A white housing must hide the upper arm of a small service robot, between two parallel joints 212 mm apart whose neighbouring links lie on opposite sides of one common parting plane and swing by ±122°. Taking that plane as datum at each joint, and up as away from its neighbour, the neighbour sweeps all beyond it except a wedge that starts 55.5 mm from the axis with a half angle of 58°. A 62 mm round drive enters at the shoulder and a 68 mm one sits at the elbow. The load-bearing beam inside has its near face 23 mm from the shoulder's plane, with two 3.2 mm holes 48 mm along and 11 mm to each side. Two separate covers close the housing, 39.5 mm above the shoulder's plane and 9 mm above the elbow's. It carries only a guiding hand; 60 are needed a year.

The shape is two offset lobes joined by a waist, with openings on opposite sides. No simple mould would release it, and 60 a year don't justify a complicated one. Sintered PA12 needs no tool, and smoothing and paint give the white surface.

The beam carries the arm, so a 2 mm skin is enough for a hand. The shell stays 0.5 mm off each joint plane, and beyond it keeps only the wedge that the neighbour never enters. The lobes can therefore flow into the waist without costing any swing. If it filled that wedge, its flanks would lie right on the limit of the neighbour's sweep, while sintering strays by about 0.3 mm and paint adds to that, so the shells could rub at ±122°. The shell's own wedge therefore starts 56.5 mm from the axis, which sets its flanks back by 0.85 mm. The shoulder's wedge runs on into the elbow's cover, whose designer is asked to start it at 56.5 mm too.

The openings are 63.5 and 69.5 mm, which leaves 0.75 mm all round each drive. Two posts of 7 mm diameter rise to the beam's face and take its tapping screws, in 2.3 mm holes 11 mm deep. Alone, they would leave the elbow end loose. If a hand pushed sideways there with 50 N, 164 mm from the posts, each post would take about 370 N and bend at some 110 MPa, while PA12 breaks at about 48: the shell would shift until it rubbed on the drives, or the posts would break. So two more such posts stand 48 mm from the elbow's axis and 11 mm to each side. They rise to the plate that holds the elbow's drive, 15.5 mm above the elbow's plane. The two pairs are 116 mm apart, so the same push puts 50 x 164 / 116 = 71 N on the elbow's pair, or 35 N on each post, which bends at about 7 MPa. The plate's designer is asked for two 3.2 mm holes to match.

Four lugs grow from the rim into the shoulder-end cover and take its small screws. Posts and lugs come out of the powder with the skin, so nothing is bonded on.

The part in CadQuery (millimetres):

```python
"""Upper arm shell."""

import math

import cadquery as cq

SIDES = (-1, 1)


def polar(radius, angle):
    return radius * math.cos(math.radians(angle)), radius * math.sin(math.radians(angle))


def rod(diameter, z0, z1):
    return cq.Workplane("XY", origin=(0, 0, z0)).circle(diameter / 2).extrude(z1 - z0)


PILOT = {2.2: 1.7, 2.9: 2.3}  # for tapping screws
UPPER_ARM = 212
SKIN, JOINT_GAP = 2, 0.5
FAR_LOBE = ((UPPER_ARM / 2, 0, 0), (UPPER_ARM / 2, 1, 0), 180)  # the turn that takes the upper arm's first lobe to its second
UPPER_ROWS = (
    (0, 44, -22, 26, 60, 6, 2.8),
    (30, 43, -14, 26, 60, 4, 2.8),
    (60, 42, -8, 26, 60, 2.8, 2.8),
    (80, 42, -14, 25, 60, 2.5, 2.8),
    (94, 42, -18, 24, 59, 2.4, 2.7),
)
FAR_ROWS = (
    (0, 40, -22, 24, 60, 6, 2.8),
    (30, 40, -14, 24, 60, 4, 2.8),
    (60, 40, -8, 25, 60, 2.8, 2.8),
    (80, 40, -14, 25, 60, 2.5, 2.8),
    (94, 40, -18, 24, 59, 2.4, 2.7),
)
UPPER_END, WAIST_R, WAIST = 20, 38, 22  # the end of each lobe of the upper arm, and the capsule between them
FOLD_WEDGE = (56.5, 58)  # tip and half angle; the neighbour's sweep ends at 55.5, and the rest is play for sintering and paint


def section(x, half, z0, mid, z1, n0, n1):
    """The outline of a lobe across x: two superellipses that meet at its widest line."""
    edges = []
    for high, power in ((z1 - mid, n1), (z0 - mid, n0)):
        turns = [k * math.pi / 400 for k in range(401)]
        fine = [
            cq.Vector(
                x,
                half * math.copysign(abs(math.cos(t)) ** (2 / power), math.cos(t)),
                mid + high * (abs(math.sin(t)) ** (2 / power) if 0 < t < 3.14 else 0),
            )
            for t in turns
        ]
        run = [0]
        for a, b in zip(fine, fine[1:]):
            run.append(run[-1] + (b - a).Length)
        points = [fine[0]]
        for k in range(1, 10):
            s = run[-1] * k / 10
            i = max(j for j, r in enumerate(run) if r <= s)
            points.append(fine[i] + (fine[i + 1] - fine[i]) * ((s - run[i]) / (run[i + 1] - run[i])))
        points.append(fine[-1])
        ways = [cq.Vector(0, 0, way * high).normalized() * (run[-1] / 10) for way in (1, -1)]
        edges.append(cq.Edge.makeSpline(points, tangents=ways, parameters=list(range(11)), scale=False))
    return cq.Wire.assembleEdges(edges)


def even(rows, count=26):
    """Rows at even steps, on curves that pass through the given ones and never overshoot them."""
    steps = [math.hypot(b[0] - a[0], b[1] - a[1]) for a, b in zip(rows, rows[1:])]
    rates = [[(v - u) / h for u, v in zip(a, b)] for a, b, h in zip(rows, rows[1:], steps)]
    slopes = [
        rates[0],
        *([2 * p * q / (p + q) if p * q > 0 else 0 for p, q in zip(a, b)] for a, b in zip(rates, rates[1:])),
        rates[-1],
    ]
    out = []
    for i in range(count):
        s, k = i * sum(steps) / (count - 1), 0
        while k < len(steps) - 1 and s > steps[k]:
            s, k = s - steps[k], k + 1
        t, h = s / steps[k], steps[k]
        out.append([
            (1 + 2 * t) * (1 - t) ** 2 * a + t * (1 - t) ** 2 * h * p + t * t * (3 - 2 * t) * b + t * t * (t - 1) * h * q
            for a, b, p, q in zip(rows[k], rows[k + 1], slopes[k], slopes[k + 1])
        ])
    return out


def lobe(rows, wall=0.0, end=0):
    """A link from the round barrel of its pitch joint along x; with wall, the room inside it."""
    def slope(k, i):
        a, b = rows[max(k - 1, 0)], rows[min(k + 1, len(rows) - 1)]
        return wall * math.hypot(1, (b[i] - a[i]) / (b[0] - a[0]))

    laid = [
        (r[0], r[1] - slope(k, 1), r[2] + slope(k, 2), r[3], r[4] - slope(k, 4), *r[5:])
        for k, r in enumerate(rows)
    ]
    shares = (0.1, 0.25, 0.4, 0.55, 0.7, 0.82, 0.92, 0.98)
    _, half, z0, mid, z1, n0, n1 = laid[0]
    barrel = []
    for f in shares:
        s = math.sqrt(1 - f * f)
        barrel.append((-half * s, half * f, z0, mid, mid + (z1 - mid) * (1 - s**n1) ** (1 / n1), n0, n1))
    x, half, z0, mid, z1, n0, n1 = laid[-1]
    if end:
        laid += [
            (x + (end - wall) * (1 - f**2.6) ** (1 / 2.6), half * f, mid + (z0 - mid) * f, mid, mid + (z1 - mid) * f, n0, n1)
            for f in reversed(shares)
        ]
    return cq.Workplane(obj=cq.Solid.makeLoft([section(*row) for row in even(barrel + laid)]))


def scoop(wedge, wall):
    """The room that a lobe leaves to its neighbour."""
    tip, half = wedge
    x, y = polar(70, half)
    tip += wall / math.sin(math.radians(half))
    return (
        cq.Workplane("XY", origin=(0, 0, -80))
        .polyline([(-70, -y), (tip + x, -y), (tip, 0), (tip + x, y), (-70, y)])
        .close()
        .extrude(80 + JOINT_GAP + wall)
        .edges(cq.selectors.NearestToPointSelector((tip, 0, -40)))
        .fillet(14 - wall)
    )


def upper_body(wall):
    r, half = WAIST_R - wall, WAIST + WAIST_R - wall
    u, v = polar(r, 45)
    waist = (
        cq.Workplane("XZ", origin=(UPPER_ARM / 2, 0, 0))
        .moveTo(-half, 0)
        .threePointArc((-WAIST - u, -v), (-WAIST, -r))
        .lineTo(WAIST, -r)
        .threePointArc((WAIST + u, -v), (half, 0))
        .close()
        .revolve(360, (0, 0, 0), (1, 0, 0))
    )
    room = scoop(FOLD_WEDGE, wall)
    return (
        waist.union(lobe(UPPER_ROWS, wall, UPPER_END))
        .union(lobe(FAR_ROWS, wall, UPPER_END).rotate(*FAR_LOBE))
        .cut(room)
        .cut(room.rotate(*FAR_LOBE))
    )


LARGE_D, LARGE_FLANGE = 62, 68
HUB_Z, RING_Z = 23, 15.5  # the faces of the beam and of the elbow's plate, each from its own joint plane
UPPER_POSTS = [(48, side * 11) for side in SIDES]  # the same in both lobes
LOW_SPLIT, UPPER_SPLIT = ((-70, 9), (230, 9)), ((-70, 39.5), (130, 39.5))
UPPER_LUGS = ((0, 47, 140), (0, 47, -140), (70, 47, 90), (70, 47, -90))
POST_R = 3.5


def over(split, gap=0.0):
    (x0, z), (x1, _) = split
    return (
        cq.Workplane("XY")
        .box(x1 - x0, 140, 90 - z - gap, centered=(False, True, False))
        .translate((x0, 0, z + gap))
    )


def lug_screws(body, lugs):
    """Square to the skin, each sunk a little; y looks toward the cap's crown."""
    planes = []
    for x, z, angle in lugs:
        start, way = cq.Vector(x, 0, z), cq.Vector(*polar(1, angle), 0)
        inside = cq.Edge.makeLine(start, start + way * 100).intersect(body.val())
        hit = max(inside.Vertices(), key=lambda vertex: vertex.Center().dot(way))
        spot = hit.Center()
        skin = min(body.val().Faces(), key=lambda face: face.distance(hit))
        normal = skin.normalAt(spot)
        planes.append(cq.Plane(spot - normal * 0.6, cq.Vector(0, 0, 1).cross(normal), normal))
    return planes


def with_lugs(shell, body, room, split, lugs):
    """Lugs rise from a shell's rim into its cap and take the cap's screws."""
    for at in lug_screws(body, lugs):
        lug = (
            cq.Workplane(cq.Plane(at.origin, at.yDir, at.xDir))
            .polyline([(4.5, 3), (-15, 3), (-15, -9), (-5, -7), (4.5, -7)])
            .close()
            .extrude(4, both=True)
            .intersect(room)
        )
        root = lug.translate(at.zDir * 0.9).cut(over(split, -0.3))
        bore = cq.Workplane(at).workplane(offset=-9).circle(PILOT[2.2] / 2).extrude(12)
        shell = shell.union(lug.translate(at.zDir * -0.25).add(root)).cut(bore)
    return shell


def drilled_posts(posts, top):
    """The posts that the bracket is screwed to."""
    return (
        cq.Workplane("XY", origin=(0, 0, top))
        .pushPoints(posts)
        .circle(POST_R)
        .extrude(JOINT_GAP + 1 - top)
        .pushPoints(posts)
        .hole(PILOT[2.9], 11)
    )


body, room = upper_body(0), upper_body(SKIN)

middle = (
    body.cut(room)
    .cut(over(UPPER_SPLIT))
    .cut(over(LOW_SPLIT).rotate(*FAR_LOBE))
    .cut(rod(LARGE_FLANGE + 1.5, -5, 6).rotate(*FAR_LOBE))
)

held = (
    middle.cut(rod(LARGE_D + 1.5, -5, 6))
    .union(drilled_posts(UPPER_POSTS, HUB_Z))
    # The elbow's posts, which are screwed to the plate that holds its drive
    .union(drilled_posts(UPPER_POSTS, RING_Z).rotate(*FAR_LOBE))
)

result = with_lugs(held, body, room, UPPER_SPLIT, UPPER_LUGS)
```
